Inside the end cap of a ball-guided carriage, two rows of 3.969 mm balls make half-round turns side by side. We need the piece that forms the inner side of both turns.

Take the centre of its seat on the body's end face as datum. The turns share an axis in that face. Their ball paths have a centre radius of 4 mm, lie 2.99 mm to each side of the datum, and need passages 4.47 mm wide.

The seat in the cap is a half-round of 2.65 mm radius and 12.2 mm long, its ends arcs of one 12.2 mm circle. The flat body face closes it. Grease arrives at one end of the seat and must reach both turns alike. A recess in the cap, 1 mm deep from the body face, opens the middle of the seat into both turns.

Balls pass at up to 0.75 m/s, greased, between minus 15 and 80 °C. The piece must stay put while the cap is handled. Yearly need: 800,000.

Balls slide and roll past this piece all its life, so I choose acetal for low friction and wear. It is injection moulded in many cavities.

The shape is a half spool with its flat on the parting plane, so it needs no slides. Two waists follow the 4.47 mm passages and leave a radius of 1.77 mm at their narrowest. The rims have a radius of 2.6 mm, which gives 0.05 mm of play in the seat.

Its length is 12.28 mm, 0.08 more than the seat, so the rounded ends grip and centre it. Chamfers lead it in.

A groove of 0.9 mm radius runs along the flat and leaves about 0.87 mm of wall at the waists. A cross groove 1 mm wide lets grease out through the middle rim, halfway between the turns. Both ends are alike, so it cannot be fitted the wrong way round.

The part in FreeCAD (millimetres):

```python
"""Turn guide. A half spool with two waists: the inner side of both turns. It fits either way round."""

import math

import FreeCAD as App
import Part
from FreeCAD import Vector

RAIL_H = 18
RIDGE_Y = 12
RAIL_GROOVE = 2
BALL_D = 3.969  # each body is gauged and takes the grade, in steps of 0.001, that gives the preload
CONTACT = 45
ROW_SINK = (RAIL_GROOVE - BALL_D / 2) * math.sin(math.radians(CONTACT))  # the balls lie on the bottoms of the rail's grooves
ROW_PITCH = RAIL_H - RIDGE_Y - 2 * ROW_SINK
PASSAGE_D, TURN_R = 4.47, 4  # reamed return bores and turns, 0.5 wider than a ball
EDGE = 0.3
CAP_L = 9.2
GROOVE_W = 1
GROOVE_DEEP = 1
GUIDE_R, GUIDE_L, GUIDE_GROOVE_R = 2.6, 12.2, 0.9
GUIDE_PLAY, GUIDE_PRESS = 0.05, 0.08  # round its rims, and tight between its ends

Y_AXIS = Vector(0, 1, 0)


def guide_blank(radius, length):
    """A half round whose ends are arcs of one circle, so that they centre it in its seat."""
    seat = Part.makeCylinder(length / 2, CAP_L)
    return seat.common(Part.makeCylinder(radius, 2 * length, Vector(0, -length, 0), Y_AXIS))


def guide_grooves():
    """The grease way in a guide's flat: along it, and out through the middle rim."""
    length = GUIDE_L + 2 * GUIDE_PRESS
    along = Part.makeCylinder(GUIDE_GROOVE_R, length, Vector(0, -length / 2, 0), Y_AXIS)
    across = Part.makeBox(2 * GUIDE_R, GROOVE_W, 2 * GROOVE_DEEP, Vector(-GUIDE_R, -GROOVE_W / 2, -GROOVE_DEEP))
    return along.fuse(across)


guide = guide_blank(GUIDE_R, GUIDE_L + GUIDE_PRESS)

lead_r = GUIDE_R + GUIDE_PLAY
lead_y = GUIDE_L / 2 + GUIDE_PRESS
lead = Part.Face(Part.makePolygon([
    Vector(0, -lead_y, 0),
    Vector(lead_r - EDGE, -lead_y, 0),
    Vector(lead_r, -lead_y + EDGE, 0),
    Vector(lead_r, lead_y - EDGE, 0),
    Vector(lead_r - EDGE, lead_y, 0),
    Vector(0, lead_y, 0),
    Vector(0, -lead_y, 0),
]))
guide = guide.common(lead.revolve(Vector(0, 0, 0), Y_AXIS, 360))

for y in (-ROW_PITCH / 2, ROW_PITCH / 2):
    guide = guide.cut(Part.makeTorus(TURN_R, PASSAGE_D / 2, Vector(0, y, 0), Y_AXIS))
guide = guide.cut(guide_grooves())

result = guide.removeSplitter()
Part.show(result)
```
